- Passes torque from a motor pinion to a wheel gear in a small crawler's gear case.
- Wheel gear: 38 teeth, 7.5 mm wide, at the origin. Pinion: 16 teeth, 9 mm wide, at (15, 53) mm. Both have module 1 and 20° teeth.
- It turns on a hardened 6 mm pin between case floor and cover, 14.3 mm apart, with a 0.5 mm shim at each end. Both gears' teeth start 0.6 mm above the floor.
- Peak pinion torque 5 N m, both directions, slow running.
- Greased and sealed.
- 240 pieces a year.

The shafts stand 55.08 mm apart, and the two pitch radii cover 27 mm of it. With a 28-tooth idler the shafts would stand 0.08 mm too far apart, which adds backlash, so 29 teeth is the smallest number that meshes at its true centres.

Peak tooth force is 5 N m / 8 mm = 625 N. On the 7.5 mm face that bends a tooth with roughly 230 MPa, which calls for case-hardened 16MnCr5, turned, hobbed and hardened.

The idler lies almost between the two shafts, so both tooth forces add on its pin to as much as 1,310 N. A drawn-cup needle bearing, 6 × 10 × 8 mm, is pressed into the bore and centred under the 9 mm teeth, so the load does not tip it.

A 14 mm hub lengthens the gear to 13.1 mm. Between the shims that leaves 0.2 mm of end play.

CAD program (CadQuery, mm):

```python
"""Idler, about its own axis, not the wheel gear's; z = 0 is its end toward the case floor, and the hub points to the cover."""

import math
import cadquery as cq

LEAD_IN = 0.4
PIN_GRIP = 0.02
GEAR_W = 9
MODULE = 1
BACKLASH = 0.08
IDLER_Z = 29
IDLER_HUB_D = 14
IDLER_L = 13.1
NEEDLE = (6, 10, 8)


def polar(r, angle):
    return r * math.cos(math.radians(angle)), r * math.sin(math.radians(angle))


def teeth_outline(teeth):
    """A spur gear with 20 degree involute teeth, one of them on +x."""
    pitch, pressure = MODULE * teeth / 2, math.radians(20)
    base, tip, root = pitch * math.cos(pressure), pitch + MODULE, pitch - 1.25 * MODULE
    involute = lambda a: math.tan(a) - a
    half = lambda r: math.degrees((math.pi * MODULE / 2 - BACKLASH) / (2 * pitch) + involute(pressure) - involute(math.acos(min(base / r, 1))))
    radii = [root + (tip - root) * k / 5 for k in range(6)]
    outline = cq.Workplane("XY").moveTo(*polar(root, -half(root)))
    for turn in (360 * k / teeth for k in range(teeth)):
        rise, fall = ([polar(r, turn + s * half(r)) for r in radii] for s in (-1, 1))
        outline = (
            outline.spline(rise[1:], includeCurrent=True)
            .threePointArc(polar(tip, turn), fall[-1])
            .spline(fall[-2::-1], includeCurrent=True)
            .threePointArc(polar(root, turn + 180 / teeth), polar(root, turn + 360 / teeth - half(root)))
        )
    return outline.close()


idler = (
    teeth_outline(IDLER_Z)
    .extrude(GEAR_W)
    .faces(">Z")
    .workplane(origin=(0, 0, GEAR_W))
    .circle(IDLER_HUB_D / 2)
    .extrude(IDLER_L - GEAR_W)
)
idler = (
    idler.edges("%CIRCLE")
    .filter(lambda e: abs(e.radius() - IDLER_HUB_D / 2) < 1e-4 and e.Center().z < IDLER_L - 1)
    .fillet(0.5)
)
idler = (
    idler.faces(">Z")
    .workplane(origin=(0, 0, IDLER_L))
    .hole(NEEDLE[1] - PIN_GRIP)
    .faces(">Z")
    .edges(cq.selectors.RadiusNthSelector(0))
    .chamfer(LEAD_IN)
)

result = idler
```
